Please draw the cover for the belt drive on a robot's shoulder: 150 a year, indoors, opened by technicians with hand tools.

The datum is the gear's axis on the cheek's outer face; x is forward, z up. The cheek's edge runs round circles of radius 43 at (0, 0), 20 at (-67, -32), 13 at (-74, -52) and 50 at (-45, -15), with a hollow of radius 30 at (-72, 18). The cover should continue that edge.

Two pulleys, 39 mm across at (0, 0) and 26 mm at (-60, -39), reach 15 mm above the face. M3 threads wait at (14.7, -22.6) and (-14.7, 22.6), on a gear housing 3 mm proud of the face, and at (-15, -47) on the face itself.

The other cheek gets a mirror image of your cover, over a battery that stands 20.7 mm high. Fingers must be kept out; there is no other load.

The battery on the far side sets the depth, not the belt. A cover 23 mm deep with a 2 mm wall would have 21 mm inside and clear the battery by only 0.3 mm. Sintered PA12 may be out by about 0.3 mm either way, so such a cover could come to bear on the battery. This one is therefore 24 mm deep, with 22 mm inside, which clears the battery by 1.3 mm and the pulleys by 7. One shape, mirrored, then serves both cheeks.

It is sintered in PA12 and painted, because a mould would not pay at 150 a year. The outline follows the cheek, and the outer edge is rounded by 8 mm.

Three hollow posts of 9 mm diameter run down to the threaded faces, two of them 3 mm shorter than the third. The screws clamp a 2 mm floor at the foot of each post, so short M3 x 6 screws do. The posts beside the large pulley stand 27 mm from its axis and clear its flange by about 3 mm. They widen to 12 mm where they join the skin. Thin caps close the holes, each with a notch for a blade.

CAD program (OpenSCAD, mm):

```openscad
/*
Shoulder belt cover.

The origin is not the brief's datum: here the gear's axis runs along y at x = 40, z = 160, the cheek's outer face is y = 51, and the cover stands out toward +y.
*/

$fn = 144;
eps = 0.01;
fillet_steps = 18;

clear_d = 3.4;
counterbore_d = 6;
cover_wall = 2;
post_d = 9;
post_floor = 2;
post_root = [12, 3.5];
cap_head_d = 7.4;
cap_sunk = 0.9;
pry_notch = [2.5, 5, 0.5];  // the notch lets a blade under a cap's head

shoulder_offset = 40;
shoulder_height = 160;
gear_flange_t = 10;
cover_bolts = 54;  // two M3 holes in the size 17 unit take the side cover
cheek_r = 43;
cheek_out = 51;
shoulder_half = 75;  // leaves 1.3 over the battery under the mirrored cover
shoulder_edge = 8;
j2_at = [shoulder_offset, shoulder_height];
j2_motor_at = [-20, 121];
shoulder_line = [
    [j2_at.x, j2_at.y, cheek_r],
    [-32, 178, -30],
    [-27, 128, 20],
    [-34, 108, 13],
    [-5, 145, 50]
];
gear_sink = 7;
j2_belt_angle = atan2(j2_at.y - j2_motor_at.y, j2_at.x - j2_motor_at.x);
shoulder_cover_at = [25, 113];

// The cover is drawn lying on its rim, with the world's y as its height.
// Each seat: its place in that frame, and the turn of its pry notch.
gear_turn = j2_belt_angle - 90;
gear_seat = cheek_out - gear_sink + gear_flange_t;
shoulder_cover_seats = [
    for (way = [1, -1])
        [[j2_at.x + way * cover_bolts / 2 * cos(gear_turn),
          j2_at.y + way * cover_bolts / 2 * sin(gear_turn),
          gear_seat], gear_turn],
    [[shoulder_cover_at.x, shoulder_cover_at.y, cheek_out], 0]
];

function full_turn(a) = a - 360 * floor(a / 360);

// The outline laid anticlockwise round [x, y, r] circles like a belt; a negative radius is a hollow.
function contour(circles, grow = 0) =
    let (
        n = len(circles),
        normals = [
            for (k = [0:n - 1])
                let (a = circles[k], b = circles[(k + 1) % n], d = [b.x - a.x, b.y - a.y])
                atan2(d.y, d.x) - acos((a[2] - b[2]) / norm(d))
        ]
    )
    [
        for (k = [0:n - 1])
            let (
                c = circles[k],
                r = c[2] + grow,
                come = normals[(k + n - 1) % n],
                go = normals[k],
                sweep = c[2] > 0 ? full_turn(go - come) : -full_turn(come - go),
                steps = ceil(abs(sweep) * $fn / 360)
            )
            for (i = [0:steps])
                let (a = come + sweep * i / steps)
                [c.x + r * cos(a), c.y + r * sin(a)]
    ];

// The contour raised from one height to another, its top edge rounded.
module rounded_block(line, grow, bottom, top, edge) {
    layers = [
        [grow, bottom],
        for (i = [0:fillet_steps])
            let (a = 90 * i / fillet_steps)
            [grow - edge * (1 - cos(a)), top - edge + edge * sin(a)]
    ];
    n = len(contour(line));
    m = len(layers);
    points = [for (l = layers) for (p = contour(line, l[0])) [p.x, p.y, l[1]]];
    faces = [
        [for (j = [0:n - 1]) j],
        [for (j = [n - 1:-1:0]) (m - 1) * n + j],
        for (i = [0:m - 2])
            for (j = [0:n - 1])
                let (k = (j + 1) % n, low = i * n, high = low + n)
                each [[low + j, high + j, high + k], [low + j, high + k, low + k]]
    ];
    polyhedron(points, faces, convexity = 6);
}

// Posts from the cover's skin down to the faces that it is screwed to.
module screw_posts(seats, crown) {
    for (seat = seats) {
        at = seat[0];
        translate(at) cylinder(d = post_d, h = 40);
        translate([at.x, at.y, crown - post_root[1]]) cylinder(d = post_root[0], h = 40);
    }
}

// The screws' bores, each with a seat and a pry notch for its cap.
module screw_bores(seats, crown) {
    for (seat = seats) {
        at = seat[0];
        translate([at.x, at.y, at.z + post_floor]) cylinder(d = counterbore_d, h = 40);
        translate([at.x, at.y, at.z - eps]) cylinder(d = clear_d, h = post_floor + 2 * eps);
        translate([at.x, at.y, crown - cap_sunk]) {
            cylinder(r = cap_head_d / 2 + 0.1, h = 20);
            rotate(seat[1])
                translate([-pry_notch[0] / 2, -pry_notch[1], -pry_notch[2]])
                    cube([pry_notch[0], pry_notch[1], 20]);
        }
    }
}

module side_cover(line, rim, crown, edge, seats) {
    difference() {
        rounded_block(line, 0, rim, crown, edge);
        // the room inside, less the posts that stand in it
        difference() {
            rounded_block(line, -cover_wall, rim - eps, crown - cover_wall, edge - cover_wall);
            screw_posts(seats, crown);
        }
        screw_bores(seats, crown);
    }
}

module shoulder_belt_cover() {
    rotate([-90, 0, 0])
        mirror([0, 1, 0])
            side_cover(shoulder_line, cheek_out, shoulder_half, shoulder_edge, shoulder_cover_seats);
}

shoulder_belt_cover();
```
